A welding gun hangs nozzle down in a holster folded from 2 mm sheet, 96 mm wide, and one of these pieces is permanently joined to each side edge of it to keep it from bending; that makes 800 a year. Taking the gun's axis at the top of the upper shelf as datum, the holster's back stands 36 to 38 mm toward the cabinet and rises 130 mm, its upper shelf runs out to 30 mm, its front drops from there by 100 mm, and its lower shelf returns to 18 mm on the cabinet's side. Two pairs of M6 screws hold the back, the lower pair 78 mm up, and a knock can pull the lower shelf outward with 100 N, while the gun reaches 18.6 mm toward the cabinet above the upper shelf and a side panel is drawn out to 39.5 mm behind.

Left alone, the holster's back would fold at its lower screws. The knock acts 100 + 78 = 178 mm away, and the back's section there is only (96 - 2 x 6.6) x 2² / 6 = 55 mm³, so it would see 100 x 178 / 55 = 320 MPa.

Each cheek therefore runs up the back as a rib that stands 15 mm in front of it. Back and two ribs together have about 320 mm³, and the stress falls to 56 MPa. A rib more than 2.4 mm deeper would enter the space that the gun needs.

Below, the cheek fills the space between back, front and both shelves, so the lower shelf can't swing on its folds. Its rear edge slants from the back to the tip of the lower shelf and never passes the back's rear face, which keeps it out of the side panel's way.

It is a flat piece of 2 mm DC01, laser-cut, welded on and powder coated with the holster.

The part in build123d (millimetres):

```python
"""Holster cheek. Welded to each edge of the holster, it ties both shelves to the back, and runs up that as a rib."""

from math import cos, radians, tan
from build123d import *

BRACKET = 2
HALF_W = 210
GUN_AT = (330, 280, 560)
HOLSTER_SPACER = 32
HOLSTER_DROP = 100
HOLSTER_OUT = 30
HOLSTER_TOE = -18
HOLSTER_RIB = 15
HOLSTER_LEG, HOLSTER_TOP = HALF_W + HOLSTER_SPACER + BRACKET - GUN_AT[1], 130


def rounded(points, radii):
    """Lines through the points, with an arc at each corner."""
    points = [Vector(p) for p in points]
    edges, here = [], points[0]
    for before, corner, after, r in zip(points, points[1:], points[2:], radii):
        come, go = (corner - before).normalized(), (after - corner).normalized()
        half = radians(come.get_angle(go)) / 2
        start, end = corner - come * r * tan(half), corner + go * r * tan(half)
        if (start - here).length > 1e-6:
            edges.append(Edge.make_line(here, start))
        if r:
            edges.append(Edge.make_three_point_arc(start, corner + (go - come).normalized() * r * (1 / cos(half) - 1), end))
        here = end
    return edges + [Edge.make_line(here, points[-1])]


def prism(outline, span, on=Plane.XY, mode=Mode.ADD):
    """An outline of (u, v) or (u, v, corner radius), between two heights over a plane. Its first corner is sharp."""
    points = [p[:2] for p in outline]
    face = Face(Wire(rounded(points + points[:1], [p[2] if len(p) > 2 else 0 for p in outline[1:]])))
    extrude(on.offset(span[0]) * face, span[1] - span[0], dir=on.z_dir, mode=mode)


back, rib, r = HOLSTER_LEG - BRACKET, HOLSTER_LEG + HOLSTER_RIB, 2 * BRACKET
with BuildPart() as piece:
    prism([(back, HOLSTER_TOP), (back, -BRACKET, r), (HOLSTER_TOE, -HOLSTER_DROP), (HOLSTER_OUT, -HOLSTER_DROP, r), (HOLSTER_OUT, 0, r), (rib, 0, r), (rib, HOLSTER_TOP, 10)],
          (0, BRACKET))

result = piece.part
```
